Close the cable housing on the right side of a robot's shoulder. It is opened for service and gets sprayed with coolant, so it must seal to IP67.

The housing's rim is flat and lies 107 mm from the robot's middle; nothing may stand further out than 130. Its outline is the tight band round four circles, given as (x forward, z up, radius) from the robot's upright axis and the top of its pedestal: (69, 200, 10), (75, 330, 60), (5, 290, 50), (-35, 200, 10). Nine M4 threads sit at (-40.5, 215), (0, 194.5), (69, 194.5), (100.4, 253.8), (130.5, 330), (104.9, 376.8), (48.2, 378.6), (-8.1, 337.1) and (-40.5, 285). A rubber gasket, squeezed to 0.8 mm, lies between. Screw heads must not catch on a passing sleeve or hose. The wires, a loose bundle about 12 mm thick, reach 1 mm past the rim and carry no load into the cover. Quantity: 2,000 a year.

An open, thin shell with a bent outline suits pressure die casting: A380 fills a 2.5 mm wall, and 2,000 a year carry the die. Only the sealing face is milled, and the holes are drilled.

The cover follows the rim's outline and stands 8 mm above it, gasket included, so it ends 115 mm from the middle. It is hollow behind, which clears the wires by 4.5 mm, keeps the wall even and adds stiffness through its edge. The outer edge is rounded to 2 mm and the inner one to 2.5 mm; only the corner between them is thicker than the wall, at 3.7 mm.

At each of the nine screws the top is cut down to a seat 3.5 mm above the rim. An M4 head is 4 mm high, so it stays 0.5 mm below the flat top. But its outer side lies only 1 mm from the cover's edge, and this sets the outer rounding: with 5 mm, which would keep the wall even round the corner, the head would stand about 0.85 mm proud there, and a sleeve could catch on it. With 2 mm the head lies about 0.25 mm inside the rounding. These recesses run out through the cover's edge, so they drain, and the die forms them in its opening direction without slides. Metal 2.7 mm thick is left under the heads. A boss wall behind each recess keeps the inside closed and presses on the gasket round the screw.

CAD program (FreeCAD, mm):

```python
"""Shoulder cover. Its x and y are the brief's x and z; z = 0 is the housing's rim, 107 mm from the robot's middle, and z points outward."""

import FreeCAD as App
import Part
from FreeCAD import Vector
from math import acos, atan2, cos, hypot, pi, sin

SHOULDER_X, SHOULDER_Z = 75, 330
J2_AT = (SHOULDER_X, SHOULDER_Z)
COVER_WALL = 2.5
SKIM = 0.5
GASKET_GAP = 0.8
TURRET_HALF = 115
BARREL_R = 59
TURRET_LOW = 190
TURRET_BACK = -45
TRAY_RIM = 107
RIM_INSET = 4.5  # cover screws from the edge
SHOULDER_SEAT = 3.5  # grip of the cover screws
CLEAR, HEAD = 4.5, 7  # M4

CHEEK = [(69, TURRET_LOW + 10, 10), (*J2_AT, BARREL_R + 1), (TURRET_BACK + 50, 290, 50), (TURRET_BACK + 10, TURRET_LOW + 10, 10)]


def tangents(circles):
    """Direction of the outward normal on each straight run of a band round the circles, counter-clockwise."""
    return [atan2(b[1] - a[1], b[0] - a[0]) - acos((a[2] - b[2]) / hypot(b[0] - a[0], b[1] - a[1]))
            for a, b in zip(circles, circles[1:] + circles[:1])]


def band(circles, inset=0.0, level=0.0):
    """The outline of lines and arcs round circles (u, v, radius)."""
    normals, arcs = tangents(circles), []
    for k, (u, v, r) in enumerate(circles):
        before, after = normals[k - 1], normals[k]
        turn = (after - before) % (2 * pi)
        arcs.append([Vector(u + (r - inset) * cos(angle), v + (r - inset) * sin(angle), level)
                     for angle in (before, before + turn / 2, after)])
    edges = []
    for a, b in zip(arcs, arcs[1:] + arcs[:1]):
        edges += [Part.Arc(*a).toShape(), Part.LineSegment(a[2], b[0]).toShape()]
    return Part.Wire(edges)


def slab(circles, *levels):
    """A solid along z through levels, each a (coordinate, inset of the outline)."""
    return Part.makeLoft([band(circles, inset, level) for level, inset in levels], True, True)


def eased(solid, radius, level):
    return solid.makeFillet(radius, [e for e in solid.Edges if abs(e.CenterOfMass.z - level) < 1e-4])


def nearest(circles, inset, spot):
    found = band(circles, inset).distToShape(Part.Vertex(*spot, 0))[1][0][0]
    return round(found.x, 1), round(found.y, 1)


def on_rim(circles, *spots):
    """Places for cover screws, just inside an outline."""
    return [nearest(circles, RIM_INSET, spot) for spot in spots]


def lobe(circles, spot, r, reach=14):
    """A boss or notch round a screw that runs out through the outline."""
    u, v = nearest(circles, 0, spot)
    angle = atan2(v - spot[1], u - spot[0])
    return [(*spot, r), (spot[0] + reach * cos(angle), spot[1] + reach * sin(angle), r + 1)]


SHOULDER_SCREWS = on_rim(CHEEK, (-40, 215), (0, 194), (69, 194), (100, 254), (130, 330), (105, 377), (48, 379), (-8, 337), (-40, 285))  # close enough to hold the flat cover down

high = TURRET_HALF - TRAY_RIM
radius, inner = 2, 2.5  # a larger outer rounding would bare the screw heads
notch = HEAD / 2 + 0.7

# A cover's outer body and the room inside
low, top = GASKET_GAP - SKIM, high - COVER_WALL
body = eased(slab(CHEEK, (low, 0), (high, 0.4)), radius, high)
room = eased(slab(CHEEK, (low - 1, COVER_WALL), (top, COVER_WALL + 0.4)), inner, top)

bosses = [slab(lobe(CHEEK, spot, notch + 2), (-2, 0), (high, -0.05 * high)) for spot in SHOULDER_SCREWS]
cover = body.cut(room.cut(bosses))

notches = [slab(lobe(CHEEK, spot, notch), (SHOULDER_SEAT, 0), (high + 1, -0.03 * high)) for spot in SHOULDER_SCREWS]
cover = cover.cut([eased(tool, 0.6, SHOULDER_SEAT) for tool in notches])

# The sealing face and the screw holes
cover = cover.cut(slab(CHEEK, (GASKET_GAP - 4.5, -20), (GASKET_GAP, -20)))
cover = cover.cut([Part.makeCylinder(CLEAR / 2, SHOULDER_SEAT + 0.5, Vector(*spot, GASKET_GAP)) for spot in SHOULDER_SCREWS])

result = cover.removeSplitter()
Part.show(result)
```
